- End stop at the top of a robot's hollow lifting shaft: it limits the downward stroke.
- Datum: a shoulder on the Ø25 shaft, z = 0. Above it the shaft carries an M22 × 1 thread, with a 2 mm relief at its foot, and ends at z 17. Air lines may leave through its bore.
- A buffer ring, Ø35 × 3, sits under the shoulder's level, and strikes the screw nut below.
- At the low end of the stroke the part enters a plastic turret with a bore of Ø43.
- Worst blow: 11 kg at 1.35 m/s, about 10 J, plus the energy of the spinning drive, upward on the part.
- It must not work loose, yet come off for service. Bare metal in view, indoors.
- 600 robots a year, one in each.

The blow tries to push the collar up and off the shaft. A plain clamp would leave that to friction, so the collar is a nut on the shaft's own thread, screwed down onto the shoulder, with about 15 mm of thread engaged.

To lock it, one side is slit 1.6 mm wide and an M3 screw draws the slit shut, which grips the thread and can be undone. The screw lies 15 mm off the axis; at its seat, 4 mm from the slit's middle, its 6 mm counterbore leaves 1.6 mm to the thread and 1.6 mm to the outside. From there the outer wall thins until the counterbore opens through the round side.

At Ø40 the collar covers the whole buffer ring and passes into the turret with 1.5 mm a side. Its 17 mm height ends flush with the shaft. It is turned from 303 stainless bar, which cuts well and needs no coating, then tapped, cross drilled and slit.

CAD program (FreeCAD, mm):

```python
"""Upper collar."""

import FreeCAD as App
import Part
from FreeCAD import Vector

CLEAR = {2.5: 2.9, 3: 3.4, 4: 4.5, 5: 5.5, 6: 6.6, 12: 12.5}
COUNTERBORE = {3: 6, 4: 7.5, 5: 9.5}
LEAD_IN = 0.5
QUILL_THREAD = (22, 1)
UPPER_COLLAR = dict(d=40, h=17, bore=QUILL_THREAD[0], screw_r=15)
COLLAR_SLIT, COLLAR_SEAT = 1.6, 4


def section(corners):
    """A half section to revolve about Z."""
    points = [Vector(r, 0, z) for r, z in corners]
    return Part.Face(Part.makePolygon(points + points[:1]))


def collar_section(d, h, bore):
    inner, outer, c = bore / 2, d / 2, LEAD_IN
    return [
        (inner, c), (inner + c, 0),
        (outer - c, 0), (outer, c),
        (outer, h - c), (outer - c, h),
        (inner + c, h), (inner, h - c),
    ]


def clamp_collar(d, h, bore, screw_r):
    """Slit toward +x, and drawn shut by an M3 screw from +y."""

    def hole(diameter, y0, y1):
        return Part.makeCylinder(diameter / 2, y1 - y0, Vector(screw_r, y0, h / 2), Vector(0, 1, 0))

    ring = section(collar_section(d, h, bore)).revolve(Vector(0, 0, 0), Vector(0, 0, 1), 360)
    ring = ring.cut(Part.makeBox(d, COLLAR_SLIT, h, Vector(0, -COLLAR_SLIT / 2, 0)))
    ring = ring.cut(hole(3, -d, 0))
    ring = ring.cut(hole(CLEAR[3], 0, d))
    ring = ring.cut(hole(COUNTERBORE[3], COLLAR_SEAT, d))
    return ring.removeSplitter()


result = clamp_collar(**UPPER_COLLAR)
Part.show(result)
```
